Two signal pins leave the vacuum room of a pressure sensor through its metal lid. Each needs an insulating, vacuum-tight seal.

- Hole in the lid: 3.2 mm in diameter, 5 mm deep, in nickel alloy 625.
- Pin: Kovar, 1 mm in diameter, on the hole's axis. Its collar, 1.9 mm across, closes against the seal at the hole's inner end.
- The seal must go over the pin and into the hole, and when finished must fill the space between them without standing out of the hole.
- Vacuum inside for the sensor's life, 1 bar outside; no outgassing.
- Each pin serves an electrode of only about 6.7 pF, so stray capacitance to the lid should be small beside that.
- A contact spring pushes on the pin with 0.64 N.
- Ambient 0 to 50 °C.
- Two per sensor, 2,000 a year.

Glass insulates, does not outgas and wets both metals when it melts, so one firing makes the whole seal. Sealing borosilicate, type 7052, also suits the cooling. The alloy 625 lid shrinks much more than the glass and squeezes it, while the Kovar pin shrinks only a little more than the glass. The bead therefore ends in compression, which glass bears well.

The blank is a length of drawn tube, cut and annealed. It measures 3.15 mm outside and 1.05 mm inside, so it has 0.025 mm a side to slip into the hole and over the pin.

It is 4.5 mm long. Melting fills those clearances and shortens it to 4.5 x (3.15² - 1.05²)/(3.2² - 1²) = 4.3 mm, which stays inside the 5 mm hole.

As a coaxial capacitor with a permittivity of 4.9, that length adds 2π x 8.85e-12 x 4.9 x 0.0043/ln 3.2 = 1.0 pF, about a seventh of the electrode's own value.

CAD program (build123d, mm):

```python
"""Glass bead."""

from build123d import *

PIN_D = 1
GLASS_D = 3.2
GLASS_H = 4.5
SEAM = 0.05
STAND = (Align.CENTER, Align.CENTER, Align.MIN)
CUT = Mode.SUBTRACT


def boss(d, z0, z1, mode=Mode.ADD):
    with Locations((0, 0, z0)):
        Cylinder(d / 2, z1 - z0, align=STAND, mode=mode)


def bore(d, z0, z1):
    boss(d, z0, z1, CUT)


outer = GLASS_D - SEAM
inner = PIN_D + SEAM
height = GLASS_H

with BuildPart() as p:
    boss(outer, 0, height)
    if inner:
        bore(inner, 0, height)

result = p.part
```
